A safety scanner on a mobile robot looks out through a narrow slot, so it must stand level and at the right height above the floor plate.

Datum: the scanner's vertical axis and the top of the floor plate.
- The scanner's underside is to be 18.2 mm up. Its body is 100 x 100 mm and it weighs 0.67 kg.
- It has four M5 threads from below, 10 mm deep, at x = ±35, y = ±20.
- The floor plate has three M4 threads, at (-56, 32), (56, 32) and (56, -32). Once the robot is built, they can be reached only from above.
- Scanner and mount are joined on the bench and exchanged as one.
- Vibration, damp, -25 to +40 °C.
- Quantity: 600 a year.

A tilted scanner would see the edge of its slot, so both seats are machined faces on one solid piece. It is milled from 6061-T6 plate, underside and outline first. The bare aluminium needs no coat on its seats.

The two sets of screws decide the shape. The scanner is fixed from below on the bench. Its holes have 10.5 mm counterbores, 9 mm deep, which hide the heads; M5 x 16 screws then enter the scanner by 6.8 mm.

The floor screws must be reached with the scanner in place. The base is therefore 128 mm long, with 6 mm thick ears under a table 92 mm wide. The ear holes are 56 mm out and an M4 head is 7.6 mm across, so a driver passes the scanner's side with 2 mm to spare.

Between the screws a pocket, 48 x 44 mm, leaves a 4 mm floor. It saves about 80 g and leaves 5.7 mm of metal beside each counterbore.

CAD program (CadQuery, mm):

```python
"""Scanner mount."""

import cadquery as cq

PLATE = 4.76
CLEAR = {3: 3.4, 4: 4.5, 5: 5.5, 6: 6.6, 8: 9, 10: 11}
GROUND = 35
BASE_TOP = GROUND + PLATE
SCANNER_Z = 58
MOUNT_SIZE, MOUNT_EAR, MOUNT_HOLES, SCANNER_PITCH = (128, 80, 8), 6, [(-56, 32), (56, 32), (56, -32)], (70, 40)
MOUNT_TABLE, MOUNT_POCKET, MOUNT_BORE = 92, (24, 22, 8, 4), (10.5, 9)  # pocket: half sizes, corner, floor

(length, width, corner), high = MOUNT_SIZE, SCANNER_Z - BASE_TOP
x, y, radius, floor = MOUNT_POCKET

ears = cq.Workplane("XY").rect(length, width).extrude(MOUNT_EAR).edges("|Z").fillet(corner)
table = cq.Workplane("XY").workplane(offset=MOUNT_EAR).rect(MOUNT_TABLE, width).extrude(high - MOUNT_EAR)
pocket = (
    cq.Workplane("XY")
    .workplane(offset=floor)
    .rect(2 * x, 2 * y)
    .extrude(high - floor)
    .edges("|Z")
    .fillet(radius)
)

result = (
    ears.union(table)
    .cut(pocket)
    .copyWorkplane(cq.Workplane("XY", origin=(0, 0, high)))
    .pushPoints(MOUNT_HOLES)
    .hole(CLEAR[4])
    .faces("<Z")
    .workplane(origin=(0, 0, 0))
    .rarray(*SCANNER_PITCH, 2, 2)
    .cboreHole(CLEAR[5], *MOUNT_BORE)
)
```
